A small sand rover carries each wheel on a fixed tube that stands out sideways from a leg. This part joins the tube to the block at the leg's top. Heights are from the wheel's axle.

- Block: 90 mm wide, from 80 to 117 mm up, with M5 threads at ±32 mm, 90 and 107 mm up.
- Tube: 94 mm flange with a 36 mm spigot, 4 mm high, on the axle; M5 threads at ±29 mm both ways. A motor cable passes through its middle.
- The turning wheel, 200 mm across, passes 10 mm from the block's face.
- At least 40 mm must stay free above the ground, which is 100 mm below the axle.
- Load at the ground: 150 N upward, 60 mm outboard of the block's face, with 90 N sideways.
- Dry sand and dust; 8 a year.

The wheel's load bends this plate out of its plane, hardest at the block's lower screws. There 150 N acts 58 mm from the plate's middle and 90 N acts 190 mm below: 26 N m together. Less the countersinks, 68 x 4.76 mm has 255 mm³, so it sees about 100 MPa, which 6061-T6 carries easily.

The outline is laser-cut: a 116 mm round about the axle, carried up at that width to the block, then 90 mm wide like it. It ends 42 mm above the ground. The 36 mm seat is bored afterwards, because it sets the wheel's position and a laser edge is too rough for that. It goes right through, which also lets the cable in.

The four upper holes are countersunk on the wheel's side. Flush heads keep the full 5 mm between the plate and the turning wheel.

The model, in build123d:

```python
"""Leg plate."""

from build123d import *

PLATE_T = 4.76
WEB_T = 3.04
LEAD_IN = 0.5
CLEAR = {3: 3.4, 4: 4.5, 5: 5.5, 6: 6.6}
SINK = 2.24  # ISO 10642 head, in diameters
DRUM_D = 180
PADDLE_H = 10
AXLE_Z = DRUM_D / 2 + PADDLE_H
TUBE_SPIGOT_D = 36
TUBE_SCREW = 29
FLANGE_Z = 220
LEG_TOP = FLANGE_Z - WEB_T
LEG_BLOCK = (90, 16, 37)
LEG_PLATE_W = 116
LEG_SCREWS = [(x, -down) for x in (-32, 32) for down in (10, 27)]  # from the block's top
LOW = (Align.CENTER, Align.CENTER, Align.MIN)


def grid(length, width, at=(0, 0)):
    return [(at[0] + a * length / 2, at[1] + b * width / 2) for a in (-1, 1) for b in (-1, 1)]


def sunk(d, depth):
    CounterSinkHole(CLEAR[d] / 2, SINK * d / 2, depth, 90)


def seat(d, depth):
    """A bore with its lead-in."""
    CounterSinkHole(d / 2, d / 2 + LEAD_IN, depth, 90)


TUBE_SCREWS = grid(2 * TUBE_SCREW, 2 * TUBE_SCREW)
LEG_RISE = LEG_TOP - AXLE_Z
LEG_PLATE_SCREWS = [(x, LEG_RISE + down) for x, down in LEG_SCREWS]

with BuildPart() as plate:
    with BuildSketch():
        Circle(LEG_PLATE_W / 2)
        Rectangle(LEG_PLATE_W, LEG_RISE - LEG_BLOCK[2], align=LOW[1:])
        Rectangle(LEG_BLOCK[0], LEG_RISE, align=LOW[1:])
    extrude(amount=PLATE_T)
    with Locations(TUBE_SCREWS):
        Hole(CLEAR[5] / 2)
    with Locations((0, 0, PLATE_T)):
        seat(TUBE_SPIGOT_D, PLATE_T)
        with Locations(LEG_PLATE_SCREWS):
            sunk(5, PLATE_T)

result = plate.part
```
